A 7.2 mm cable leaves a motor between a cast lug and the cover that we want from you. The cover must close the outlet and hold the sheath, so that a 40 N pull does not reach the solder joints.

Datum: the lug's flat face and the motor's axis. The cable runs straight up, its centre on that face. The lug is 30 mm wide and reaches from height 30, the body's flat side, to 39.5 over its middle 19 mm; beside that its top slopes down to 37.5 at the sides, with corners of 3 mm radius. Half of a 10 mm collar stands 0.5 mm above it round the cable. It has a half-round groove with ribs at heights 33, 35.7 and 38.4, and M2.5 threads at 12 mm to each side, height 35, in ears 4.5 mm thick. The screws are 8 mm long with 5 mm heads. A rubber half-ring, 15 mm outside and 3 mm thick, presses on the sheath at height 35.7. The sheath ends at 30.5; six cores go on down into the motor, through a notch in the body's side. The notch is up to 10.7 mm wide and reaches 7 mm from the plane of the lug's face, on the cover's side.

Case at up to 100 °C. 20,000 a year.

Screws and cable press on this cover for years at up to 100 °C, so it is glass-filled PBT, which creeps little.

It follows the lug's outline. A 6.5 mm plate carries a round neck of 9.5 mm radius, which leaves a 2 mm wall round a chamber of 7.5 mm radius. That chamber takes the rubber half-ring and, below it, the spreading cores.

Two ribs face the lug's outer two, at heights 33 and 38.4. Their 0.8 mm tips stand at radius 3.0, so they bite 0.6 mm into the sheath. The rubber sits in the pocket between them and keeps pressing as the sheath settles.

The ears are 4 mm thick under the heads, so the 8 mm screws reach 4 mm into the lug and do not come through. The seats for the heads are 6.8 mm wide, round at the bottom and open at the top. They also break out of the cover's sides, as they reach 12 + 3.4 = 15.4 mm from the middle and the cover ends at 15; the 5 mm heads end at 14.5 and rest fully on the ears. All cavities open toward the lug or away from it, so the mould needs no slides.

The part in CadQuery (millimetres):

```python
"""Outlet cover. Y is the height from the motor's axis. Z runs along that axis to the motor's front, with the lug's face at -38: the cover lies in front of it, the lug to the rear."""

import math
import cadquery as cq

FRAME = 60
BLEND = 2.5
DRAFT = 1
CHAMFER = 0.3
ROOM_D = 55.6  # round the coil ends
M2_5_CLEAR = 2.9
LUG_W = 30
LUG_TOP = 39.5
LUG_SHOULDER = 37.5
LUG_R = 3
PAD_W = 19
PAD_STEP = 0.4
EAR_T = 4
Z_CABLE = -38  # the lug's face, and the cable's axis
COVER_T = 6.5
NECK_R = 9.5
NECK_EDGE = 0.8
COLLAR_D = 10
COLLAR_H = 0.5
EAR_PITCH = 24
EAR_Y = 35
EAR_RECESS = 3.4
CABLE_D = 7.2
CABLE_HOLE = 7.4
CHAMBER_R = 7.5
GRIP_Y, GRIP_PITCH = 35.7, 2.7  # three ribs in the lug's groove; the cover has the outer two, and the bush between them
GRIP_BITE, GRIP_TIP, GRIP_ROOT = 0.6, 0.8, 1.4  # into the sheath, all round; widths of a rib
MOULD_DRAFT = 0.5


def lean(depth, angle):
    return abs(depth) * math.tan(math.radians(angle))


EAR_POINTS = [(-EAR_PITCH / 2, EAR_Y), (EAR_PITCH / 2, EAR_Y)]


def lug_outline(z, foot):
    """The outline that the cable lug and the outlet cover share, down to the height foot."""
    side = [(LUG_W / 2, foot), (LUG_W / 2, LUG_SHOULDER), (PAD_W / 2, LUG_TOP - PAD_STEP), (PAD_W / 2, LUG_TOP)]
    points = [*side, *[(-x, y) for x, y in reversed(side)]]
    outline = cq.Wire.makePolygon([cq.Vector(x, y, z) for x, y in points], close=True)
    shoulders = [v for v in outline.Vertices() if abs(v.Center().y - LUG_SHOULDER) < 0.01]
    return outline.fillet2D(LUG_R, shoulders)


def cable_plane(y):
    """Square to the cable where it leaves the motor; its y points to the rear."""
    return cq.Plane(origin=(0, y, Z_CABLE), xDir=(1, 0, 0), normal=(0, 1, 0))


CHAMBER_TOP = GRIP_Y + GRIP_PITCH - GRIP_ROOT / 2


def grip_rib(k):
    """Points (radius, y) over rib k of the cable's grip: -1, 0 or 1, from the inside out."""
    y, root, tip = GRIP_Y + k * GRIP_PITCH, CABLE_HOLE / 2, CABLE_D / 2 - GRIP_BITE
    return [(root, y - GRIP_ROOT / 2), (tip, y - GRIP_TIP / 2), (tip, y + GRIP_TIP / 2), (root, y + GRIP_ROOT / 2)]


def cable_way(*points):
    """The cable's way, turned from a half section through points (radius, y) and out of the collar."""
    return (
        cq.Workplane("XY", origin=(0, 0, Z_CABLE))
        .polyline([(0, points[0][1]), *points, (CABLE_HOLE / 2, FRAME), (0, FRAME)])
        .close()
        .revolve(360, (0, 0, 0), (0, 1, 0))
    )


def make_outlet_cover():
    cover = (
        cq.Workplane("XY", origin=(0, 0, Z_CABLE))
        .newObject([lug_outline(Z_CABLE, FRAME / 2)])
        .toPending()
        .extrude(NECK_R + CHAMFER, taper=DRAFT)
    )

    # seen along the cable: a plate and a round neck
    plan = (
        cq.Workplane(cable_plane(0))
        .rect(2 * LUG_W, 2 * COVER_T)
        .extrude(FRAME)
        .union(cq.Workplane(cable_plane(0)).circle(NECK_R).extrude(FRAME))
        .edges("|Y")
        .filter(lambda e: abs(e.Center().x) < NECK_R)
        .fillet(BLEND)
    )
    cover = cover.intersect(plan)

    # round-bottomed seats for the screw heads
    seats = (
        cq.Workplane("XY", origin=(0, 0, Z_CABLE + EAR_T))
        .pushPoints([(x, y - EAR_RECESS + LUG_W / 2) for x, y in EAR_POINTS])
        .slot2D(LUG_W, 2 * EAR_RECESS, 90)
        .extrude(NECK_R, taper=-DRAFT)
    )
    cover = cover.cut(seats)

    cover = (
        cover.edges()
        .filter(
            lambda e: e.Center().y > CHAMBER_TOP
            and e.Center().z > Z_CABLE + COVER_T - 0.01
            and abs(e.Center().x) < NECK_R
        )
        .fillet(NECK_EDGE)
    )

    collar = (
        cq.Workplane(cable_plane(LUG_TOP - COLLAR_H))
        .moveTo(-COLLAR_D / 2, 0)
        .threePointArc((0, -COLLAR_D / 2), (COLLAR_D / 2, 0))
        .close()
        .extrude(2 * COLLAR_H)
    )
    cover = cover.union(collar)

    # two ribs grip the cable; below them it is open to the motor, and between them lies the bush
    inner, side = grip_rib(-1), lean(CHAMBER_R - CABLE_HOLE / 2, 2 * DRAFT)
    cover = cover.cut(
        cable_way(
            (CHAMBER_R, ROOM_D / 2),
            (CHAMBER_R, inner[0][1] - side),
            *inner,
            (CHAMBER_R, inner[-1][1] + side),
            (CHAMBER_R, CHAMBER_TOP - side),
            *grip_rib(1),
        )
    )

    screw_holes = (
        cq.Workplane("XY", origin=(0, 0, Z_CABLE))
        .pushPoints(EAR_POINTS)
        .circle(M2_5_CLEAR / 2 + lean(EAR_T, MOULD_DRAFT))
        .extrude(EAR_T, taper=MOULD_DRAFT)
    )
    return cover.cut(screw_holes)


result = make_outlet_cover()
```
